Cables pass up through the middle of a robot's waist reducer, which is full of grease. Keep the two apart.

The piece turns with the turntable, ±170° at up to 223°/s. Datum is its seat on the turntable, the floor of a recess 80 mm across, with three M5 threads on a 66 mm circle. The threads run through to the grease below. Below the seat it passes a 50 mm bore and then the reducer's 56 mm hollow.

A fixed shaft seal for a 50 mm shaft sits 104 to 112 mm below the seat. A fixed cable guide begins at 116.5 mm. The cable bundle is 39 mm thick. Above the seat a bought clamp grips 11 mm of a 50 mm diameter and holds the bundle.

It is put in from above, through the seal. 150 a year.

The seal wants a 50 mm shaft and the bundle 39 mm of room, so the tube is 50 outside and 42 inside, with a 4 mm wall. That leaves 3 mm to the reducer's hollow.

The seal's lip runs on the tube at 3.9 rad/s x 25 mm, about 0.1 m/s. That is slow, but it is always the same narrow track, and soft steel would wear a groove. I use C45, hardened and ground there.

The tube reaches 116 mm below its seat, past the seal and 0.5 mm short of the guide. Outside, its lower end tapers 1 mm on the radius over 2 mm of length, so that it enters the lip without cutting it. The bore is chamfered at both ends for the cables.

A flange of 78 x 6 mm with three 5.5 mm holes holds it down. Grease could climb there through the 50 mm bore and the threads, so the flange is set in liquid gasket and its screws in thread lock. Above the flange, 12 mm of tube stand up for the clamp. Everything is round, so it is turned from hollow bar.

The part in OpenSCAD (millimetres):

```openscad
// Cable tube. Leads the harness through the waist reducer and keeps the grease from it

$fn = 96;

CLEAR_5 = 5.5;
TUBE_OD = 50;
TUBE_ID = 42;
TUBE_FLANGE = 78;
TUBE_FLANGE_T = 6;
TUBE_LENGTH = 116;
TUBE_SCREWS = circle_of(66, 3, 90);
TUBE_COLLAR = 12;

r = TUBE_OD / 2;
top = TUBE_FLANGE_T + TUBE_COLLAR;
eps = 0.01;

function polar(radius, angle) = [radius * cos(angle), radius * sin(angle)];

function circle_of(diameter, count, start = 0) =
    [for (k = [0 : count - 1]) polar(diameter / 2, start + 360 * k / count)];

module holes(points, d, z0, z1) {
    for (p = points)
        translate([p[0], p[1], z0 - eps])
            cylinder(d = d, h = z1 - z0 + 2 * eps);
}

// A profile of (radius, z) revolved about the z axis.
module turn(profile) {
    rotate_extrude()
        polygon(profile);
}

module tube() {
    difference() {
        turn([
            [TUBE_ID / 2, 1.5 - TUBE_LENGTH],
            [TUBE_ID / 2 + 1.5, -TUBE_LENGTH],
            [r - 1, -TUBE_LENGTH],
            [r, 2 - TUBE_LENGTH],
            [r, 0],
            [TUBE_FLANGE / 2, 0],
            [TUBE_FLANGE / 2, TUBE_FLANGE_T],
            [r, TUBE_FLANGE_T],
            [r, top],
            [TUBE_ID / 2 + 1.5, top],
            [TUBE_ID / 2, top - 1.5]
        ]);
        holes(TUBE_SCREWS, CLEAR_5, 0, TUBE_FLANGE_T);
    }
}

tube();
```
